This shaft carries a servo motor's rotor and drives a belt pulley. Positions run rearward from the motor's mounting face. The pulley, 11 mm bore, spans -5 to -30.5 and is driven by a 4 × 4 × 20 key and held by an M4 end screw. The front bearing, 15 × 32 × 9 with a 20.4 mm inner ring, sits from 3 to 12 and locates the shaft both ways with a 1 mm circlip in front. Rotor sheets and balance plates, 16 mm bore, fill 21 to 87; the sheets have a 2.94 mm tab reaching in to 7.4 mm from the axis. The rear bearing, 10 × 30 × 9 with a 16.4 mm inner ring, starts at 95.5. An encoder hub, 8 mm bore, seats on the end at 121 with an M3 screw. The belt pulls 176 N at -12; torque peaks at 2.9 N m, speed at 4,000 rpm. Make 3,000 a year.

Everything loads from one end or the other, so the shaft steps down both ways from an 18 mm collar at 12 to 21 mm. The collar is the front bearing's shoulder and stays below its 20.4 mm inner ring. C45 bar is turned, and the bearing, pulley and encoder seats are ground between centres, with 0.2 mm deep run-outs for the wheel. The countersinks for the centres are 60°, 5 mm wide at the M3 end and 6.7 mm at the M4 end. At 90°, a 60° centre would bear only on the edge of the tapped hole and not hold the seats true.

Stress is low. At the 10.6 mm run-out by the pulley's shoulder, 176 N × 7 mm gives about 10 MPa in bending. Beside the keyway 8.5 mm is left, and 2.9 N m twists it to about 25 MPa.

The core's seat is knurled at 16.04 mm for a press fit, with a 3 mm keyway open to the rear for the tabs. Behind it the neck drops to 14.5 mm: the tabs, 7.4 mm from the axis, slide over it, and it still makes a shoulder for the rear bearing.

CAD program (CadQuery, mm):

```python
"""Shaft."""

import math
import cadquery as cq

CLOSE_FIT = 0.01
TIGHT, BEARING_TIGHT = 0.04, 0.005  # interference of press fits, and of the bearing seats (k5)
LEAD_IN = 0.5
NOSE_R = 0.4
PITCH = {3: 0.5, 4: 0.7, 5: 0.8}  # ISO metric coarse
DRILL_POINT = 140
EDGE_BREAK = 0.2
SHAFT_D, SHAFT_END_AT, PULLEY_AT = 11, -30, -5  # 11 h6
KEY_W = 4
KEY_L = 20
KEY_AT = -18
KEY_SEAT = 2.5
END_THREAD = 12  # M4
FRONT_BEARING, FRONT_BEARING_AT = (15, 32, 9), 3  # 6002-2RS: bore, outside, width; its seat is the pulley's shoulder
REAR_BEARING, REAR_BEARING_AT = (10, 30, 9), 95.5  # 6200-2RS
CIRCLIP_GROOVE = 14.3
CIRCLIP_SLOT = 1.1
COLLAR_D, CORE_SEAT_D, NECK_D, STUB_D = 18, 16, 14.5, 8  # the core's seat has a straight knurl
CORE_KEYWAY_W, CORE_KEYWAY_FLOOR = 3, 7.1  # along the core's seat; its floor from the axis
STUB_END_AT, STUB_THREAD = 121, 7  # M3
UNDERCUT_W, UNDERCUT_D = 1, 0.2  # run-out of the grinding wheel
STACK_AT = 24
STACK_L = 60
STACK_END_AT = STACK_AT + STACK_L
BALANCE_T = 3


def tan(degrees):
    return math.tan(math.radians(degrees))


def section(corners):
    """Half a section through the axis, from corners (r, z)."""
    return cq.Workplane("XZ").polyline(corners).close()


def drill_depth(size, thread):
    """Depth of the tap drill's full diameter under a blind thread."""
    return thread + 1.8 * PITCH[size]


def tapped_hole(size, thread):
    """A blind tapped hole from z = 0 down, with the drill's point."""
    core, deep = (size - PITCH[size]) / 2, drill_depth(size, thread)
    return section([
        (0, 0), (size / 2, 0), (size / 2, -thread), (core, -thread), (core, -deep),
        (0, -deep - core / tan(DRILL_POINT / 2)),
    ]).revolve(360, (0, 0, 0), (0, 1, 0))


FRONT_SHOULDER_AT = FRONT_BEARING_AT + FRONT_BEARING[2]
REAR_SEAT_END_AT = REAR_BEARING_AT + REAR_BEARING[2]
SHAFT_STEPS = [  # diameter, from, to
    (SHAFT_D - CLOSE_FIT, SHAFT_END_AT, PULLEY_AT),
    (FRONT_BEARING[0] + BEARING_TIGHT, PULLEY_AT, FRONT_SHOULDER_AT),
    (COLLAR_D, FRONT_SHOULDER_AT, STACK_AT - BALANCE_T),
    (CORE_SEAT_D + TIGHT, STACK_AT - BALANCE_T, STACK_END_AT + BALANCE_T + 1),
    (NECK_D, STACK_END_AT + BALANCE_T + 1, REAR_BEARING_AT),
    (REAR_BEARING[0] + BEARING_TIGHT, REAR_BEARING_AT, REAR_SEAT_END_AT + 1),
    (STUB_D - CLOSE_FIT, REAR_SEAT_END_AT + 1, STUB_END_AT),
]
SHAFT_CHAMFERS = [LEAD_IN, 0.4, EDGE_BREAK, 0.3, EDGE_BREAK, 0.4, LEAD_IN]
CENTRE_ANGLE, FRONT_CENTRE_D, REAR_CENTRE_D = 60, 6.7, 5  # countersinks at the M4 and M3 ends, for the centres
SHAFT_GROOVES = [  # diameter, from, width
    (SHAFT_D - 2 * UNDERCUT_D, PULLEY_AT - UNDERCUT_W, UNDERCUT_W),
    (CIRCLIP_GROOVE, FRONT_BEARING_AT - CIRCLIP_SLOT, CIRCLIP_SLOT),
    (FRONT_BEARING[0] - 2 * UNDERCUT_D, FRONT_SHOULDER_AT - UNDERCUT_W, UNDERCUT_W),
    (CORE_SEAT_D - 2 * UNDERCUT_D, STACK_AT - BALANCE_T, UNDERCUT_W),
    (REAR_BEARING[0] - 2 * UNDERCUT_D, REAR_BEARING_AT, UNDERCUT_W),
    (STUB_D - 2 * UNDERCUT_D, REAR_SEAT_END_AT + 1, UNDERCUT_W),
]
COLLAR = 2  # the largest step; those before it are chamfered in front, those after it behind
CORE_KEYWAY = (STACK_AT - 0.5, SHAFT_STEPS[COLLAR + 1][2])  # centres of its ends; it is open to the rear


def shaft_outline():
    outline = []
    for k, ((d, start, end), c) in enumerate(zip(SHAFT_STEPS, SHAFT_CHAMFERS)):
        outline += [(d / 2 - c, start), (d / 2, start + c)] if k <= COLLAR else [(d / 2, start)]
        outline += [(d / 2, end - c), (d / 2 - c, end)] if k >= COLLAR else [(d / 2, end)]
    return outline


def at_neck_shoulder(edge):
    """The inside corner between the core's seat and the neck."""
    return (
        edge.geomType() == "CIRCLE"
        and abs(edge.radius() - NECK_D / 2) < 1e-4
        and abs(edge.Center().z - (STACK_END_AT + BALANCE_T + 1)) < 1e-4
    )


shaft = (
    section([
        (0, SHAFT_END_AT + FRONT_CENTRE_D / 2 / tan(CENTRE_ANGLE / 2)),
        (FRONT_CENTRE_D / 2, SHAFT_END_AT),
        *shaft_outline(),
        (REAR_CENTRE_D / 2, STUB_END_AT),
        (0, STUB_END_AT - REAR_CENTRE_D / 2 / tan(CENTRE_ANGLE / 2)),
    ])
    .revolve(360, (0, 0, 0), (0, 1, 0))
    .edges()
    .filter(at_neck_shoulder)
    .fillet(NOSE_R)
)

for d, start, width in SHAFT_GROOVES:
    shaft = shaft.cut(
        cq.Workplane("XY", origin=(0, 0, start)).circle(COLLAR_D).circle(d / 2).extrude(width)
    )

key_seat = (
    cq.Workplane("XZ", origin=(0, SHAFT_D / 2 - KEY_SEAT, KEY_AT))
    .slot2D(KEY_L, KEY_W, 90)
    .extrude(-KEY_W)
)
core_keyway = (
    cq.Workplane("XZ", origin=(0, CORE_KEYWAY_FLOOR, sum(CORE_KEYWAY) / 2))
    .slot2D(CORE_KEYWAY[1] - CORE_KEYWAY[0] + CORE_KEYWAY_W, CORE_KEYWAY_W, 90)
    .extrude(-CORE_KEYWAY_W)
)

result = (
    shaft.cut(key_seat)
    .cut(core_keyway)
    .cut(tapped_hole(4, END_THREAD).rotate((0, 0, 0), (1, 0, 0), 180).translate((0, 0, SHAFT_END_AT)))
    .cut(tapped_hole(3, STUB_THREAD).translate((0, 0, STUB_END_AT)))
)
```
